Please design the wall of the connector box on top of a robot's base drum. It forms the top and two long sides; separate plates close the ends.

Measure along the drum from the foot plate's face, and outward from the drum's axis. The drum is aluminium, 280 mm in diameter. The foot plate is 228 mm wide there and ends 210 mm from the axis, and a weld seam runs round the drum at 234 mm. A flat lid, 210 mm along the drum and 200 across, is centred at 113 mm. Its inner face is 258 mm from the axis, on foam squeezed to 2 mm. Its eight M4 screws stand at 17, 113 and 209 mm along, and at 0 and ±91 mm across, with none in the middle. Hands and a large plug need an opening of at least 170 × 160 mm.

The box holds purge air at 300 Pa, in a booth with solvent mist. Yearly need: 150, one per robot.

One folded sheet gives top and sides without a seam beside the gasket. I cut it from 4 mm 5052-H32, which folds and welds well, and bend it to a U at 6 mm inside radius. At this thickness and temper the sheet wants 1.5 times its thickness; at 4 mm, only once its thickness, it may crack along the bends. The end plates' corners need the same 6 mm to fit into the bends, which I ask of their designer.

The lid needs a flat 200 mm wide. I leave just that between the bends; with 10 mm for each bend the box is 220 mm wide, so 4 mm of foot plate stays free on each side for the weld. The outer 46 mm of the box stand out past the foot plate, and are welded to the end plate alone. The box is 226 mm long and ends 8 mm before the drum's seam.

The top's outer face lies 256 mm from the axis, which leaves 2 mm for the squeezed foam. The sides run down until their inner edges meet the drum.

The window is 174 × 164 mm with 8 mm corners, and leaves a rim of 18 mm under the gasket. The eight M4 threads go through the 4 mm sheet, nearly six turns each, and are tapped after welding. The air pressure is too small to decide anything.

The model, in CadQuery:

```python
"""Box wall. z runs along the drum, with the foot plate's face at z = 20; outward from the drum's axis is -x."""

import math
import cadquery as cq

UP = (0, 0, 1)
OUTWARD = (-1, 0, 0)
WELD_GAP = 0.1  # left open between the sides and the drum for the weld, whose bead isn't drawn
GASKET = 2

FOOT_T = 20
DRUM_R = 140
BOX_HALF, BOX_TOP, BOX_END, BOX_T, BOX_BEND = 110, -256, 246, 4, 6  # the bend's inside radius is 1.5 times the thickness, against cracks
BOX_ROOT = -math.sqrt((DRUM_R + WELD_GAP) ** 2 - (BOX_HALF - BOX_T) ** 2)
LID = cq.Plane(origin=(BOX_TOP - GASKET, 0, (FOOT_T + BOX_END) / 2), xDir=UP, normal=OUTWARD)
LID_WINDOW = (174, 164)
LID_SCREWS = [(x * 96, y * 91) for x in (-1, 0, 1) for y in (-1, 0, 1) if x or y]


def block(inset, bend):
    """The box's outline as a solid, inset from its outside, with its two outward corners rounded."""
    return (
        cq.Workplane("XY", origin=(BOX_TOP + inset, 0, FOOT_T))
        .box(BOX_ROOT - BOX_TOP - inset, 2 * (BOX_HALF - inset), BOX_END - FOOT_T, centered=(False, True, False))
        .edges("|Z and <X")
        .fillet(bend)
    )


window = (
    cq.Workplane(LID)
    .placeSketch(cq.Sketch().rect(*LID_WINDOW).vertices().fillet(8))
    .extrude(-GASKET - BOX_T)
)
screw_holes = cq.Workplane(LID).pushPoints(LID_SCREWS).circle(4 / 2).extrude(-GASKET - BOX_T)

result = block(0, BOX_BEND + BOX_T).cut(block(BOX_T, BOX_BEND)).cut(window).cut(screw_holes)
```
